- Large half of a servo's first compound gear; it takes the motor's drive and passes it to a small pinion on the same axis.
- Datum: its underside, on the axis, z up.
- Driven by a 9-tooth brass pinion, module 0.3, 20 degrees, shift +0.5, at a distance of 8.1, with teeth from z -0.35 to 1.15. Ratio 5 : 1. The motor's seat is cut in another set-up than this axis.
- The steel pinion above has 11 teeth of module 0.3, shift +0.5. Its teeth run on below z 1.0, cut down to 3.7 across and 1.0 long. The two are joined for good, while that pinion is still soft.
- Room: a well 14 across; a thrust face at z -0.05; another wheel above z 1.3.
- 0.1 N m in a stall, up to 6,200 rpm, greased.
- 5,000 a year.

Nine teeth at 5 : 1 call for 45 here, with a shift of -0.5 to keep the 8.1 centres. The tip circle is 13.74, which clears the well by 0.13 all round.

The tooth load is under 15 N, so a 1 mm face is enough, and it leaves 0.3 to the wheel above. The teeth are thinned by 0.06, because the distance to the motor depends on two set-ups.

For the joint I use the pinion's own shortened teeth. The hole is drilled 3.1 and broached to their shape, 0.01 tight on tips and flanks, so the torque goes through teeth and not through friction. A 120 degree countersink on the upper side leads them in.

16MnCr5 is soft enough to turn, broach, hob and press, and is hardened afterwards with its pinion.

CAD program (CadQuery, mm):

```python
"""Wheel 1."""

import math
import cadquery as cq

EDGE_BREAK = 0.1
PRESS = 0.01  # interference of the pinion's teeth in the wheel's hole
BACKLASH = 0.01  # off each tooth, and more off the wheel's


class Gear:
    def __init__(self, module, teeth, shift, backlash=BACKLASH):
        self.module, self.teeth, self.shift, self.backlash = module, teeth, shift, backlash


PRESSURE_ANGLE, ROOT_ROUND = 20, 0.25
WHEEL_1 = Gear(0.3, 45, -0.5, 0.06)
PINION_1 = Gear(0.3, 11, 0.5)
TOPPING = 0.06  # off each outside diameter
WHEEL_1_H = 1


class Stub:
    def __init__(self, d, h, pilot):
        self.d, self.h, self.pilot = d, h, pilot


STUB_1 = Stub(3.7, WHEEL_1_H, 3.1)
STUB_SINK_ANGLE = 120


def polar(radius, degrees):
    return radius * math.cos(math.radians(degrees)), radius * math.sin(math.radians(degrees))


def tip_d(gear):
    return gear.module * (gear.teeth + 2 + 2 * gear.shift) - TOPPING


def root_d(gear):
    return gear.module * (gear.teeth - 2.5 + 2 * gear.shift)


def flank(gear, tip, root):
    """One involute flank from root to tip, as radius and degrees from the tooth's middle."""
    pressure, pitch_d = math.radians(PRESSURE_ANGLE), gear.module * gear.teeth
    base_r = pitch_d / 2 * math.cos(pressure)
    thickness = gear.module * (math.pi / 2 + 2 * gear.shift * math.tan(pressure)) - gear.backlash
    at_base = thickness / pitch_d + math.tan(pressure) - pressure
    start = max(base_r, root / 2)
    radii = [start + (tip / 2 - start) * share for share in (0, 0.15, 0.4, 0.7, 1)]
    rolls = [math.acos(base_r / r) for r in radii]
    return [(r, math.degrees(at_base - math.tan(a) + a)) for r, a in zip(radii, rolls)]


def toothed(gear, tip=None, root=None):
    """A gear's outline, with a tooth on +x. The roots are rounded, unless a root circle is given."""
    tip, pitch = tip or tip_d(gear), 360 / gear.teeth
    root, foot_d = (root, root) if root else (root_d(gear), root_d(gear) + 2 * ROOT_ROUND * gear.module)
    side = flank(gear, tip, foot_d)
    foot = side[0][1]
    outline = cq.Workplane("XY").moveTo(*polar(foot_d / 2, -foot))
    for k in range(gear.teeth):
        middle = k * pitch
        rising = [polar(r, middle - a) for r, a in side]
        falling = [polar(r, middle + a) for r, a in reversed(side)]
        outline = (
            outline.lineTo(*rising[0])
            .spline(rising[1:], includeCurrent=True)
            .threePointArc(polar(tip / 2, middle), falling[0])
            .spline(falling[1:], includeCurrent=True)
            .lineTo(*polar(foot_d / 2, middle + foot))
            .threePointArc(polar(root / 2, middle + pitch / 2), polar(foot_d / 2, middle + pitch - foot))
        )
    return outline.close()


def tight_on(pinion):
    """The pinion's teeth, thinner by the interference."""
    shift = pinion.shift - PRESS / (2 * pinion.module * math.tan(math.radians(PRESSURE_ANGLE)))
    return Gear(pinion.module, pinion.teeth, shift, pinion.backlash)


def stub_hole(pinion, stub):
    """The broached hole in a wheel, tight on tips and flanks of its pinion's shortened teeth."""
    return toothed(tight_on(pinion), stub.d - PRESS, stub.pilot)


def stub_sink(stub):
    """The lead-in of that hole, going down from z = 0."""
    mouth = stub.d / 2 + EDGE_BREAK
    depth = mouth / math.tan(math.radians(STUB_SINK_ANGLE / 2))
    return cq.Workplane("XZ").polyline([(0, 0), (mouth, 0), (0, -depth)]).close().revolve(360, (0, 0), (0, 1))


wheel = (
    toothed(WHEEL_1)
    .extrude(WHEEL_1_H)
    .cut(stub_hole(PINION_1, STUB_1).extrude(WHEEL_1_H))
    .cut(stub_sink(STUB_1).translate((0, 0, WHEEL_1_H)))
)

result = wheel
```
